A survey drone carries a satellite antenna on each rear arm tip, and this part holds it there: a helix 28 mm in diameter and 28 mm high, 16 g, with its coax entering from below. Taking the antenna's axis as datum, the tip's flat top offers 2.2 mm tapping screws, 6.5 mm long, which come up through its 2 mm wall at x = -14 and 4, a 6 mm cable hole at x = -5, and a low moulding scar at (-5, 7) that must not lift the part. A hood, 48 mm outside and 44.4 mm inside at its foot, is bonded on over the antenna and has to be centred; the parts stand in rain and propeller vibration, mustn't screen the signal, and are wanted at 40,000 a year.

Metal near the antenna would disturb its signal, so this is a PC-ABS moulding.

A disc 48 mm across and 2 mm thick matches the hood's outside. A low lip on it, 44.2 mm across at its foot, centres the hood with 0.1 mm of play all round and gives the adhesive a second face.

The antenna stands on four bosses, 7 mm above the underside, and is glued to them, as nothing else holds it. Two of them, 5.2 mm thick, take the screws. The screws reach 4.5 mm into them, so the tips stay 2.5 mm short of the antenna. Two plain 4 mm posts at y = ±11 keep it from rocking. The space between gives the coax room to turn after it leaves the 6 mm hole.

A recess in the underside, 5 mm wide and 0.6 mm deep, clears the scar, so the disc lies flat. Everything draws in one direction, so the mould needs no slides.

The model, in OpenSCAD:

```openscad
// RTK base.

$fn = 180;
eps = 0.01;

DRAFT = 1;
PILOT = 1.75;  // for a 2.2 screw
FIN_SCREW_X = 9;
RTK_X = 23;
RTK_D = 48;
RTK_SCREW_X = 27;

TOP_SCREWS = [FIN_SCREW_X, RTK_SCREW_X];
AERIAL_HOLE_X = 18;
TIP_SPRUE_Y = 7;
TIP_RELIEF = [5, 0.6];  // a recess in the underside takes the moulding scar on the tip's flat top
RTK_BASE_H = 7;

r = RTK_D / 2;

// A round boss or recess from start up to end, narrowing by the draft angle.
// Its root runs on by eps below start.
module post(diameter, start, end, angle) {
    translate([0, 0, start - eps])
        cylinder(h = end - start + eps,
                 r1 = diameter / 2 + eps * tan(angle),
                 r2 = diameter / 2 - (end - start) * tan(angle));
}

module plate() {
    rotate_extrude()
        polygon([[0, 0], [r - 1.5, 0], [r, 2], [r - 1.9, 2], [r - 2.1, 4.5],
                 [r - 3.5, 4.5], [r - 3.7, 2], [0, 2]]);
}

difference() {
    union() {
        plate();
        for (x = TOP_SCREWS)
            translate([x - RTK_X, 0, 0])
                post(5.2, 2, RTK_BASE_H, DRAFT);
        for (y = [-11, 11])
            translate([0, y, 0])
                post(4, 2, RTK_BASE_H, DRAFT);
    }
    for (x = TOP_SCREWS)
        translate([x - RTK_X, 0, -eps])
            cylinder(h = RTK_BASE_H + 2 * eps, d = PILOT);
    translate([AERIAL_HOLE_X - RTK_X, 0, -eps])
        cylinder(h = RTK_BASE_H + 2 * eps, r = 3);
    translate([AERIAL_HOLE_X - RTK_X, TIP_SPRUE_Y, 0])
        post(TIP_RELIEF[0], 0, TIP_RELIEF[1], 30);
}
```
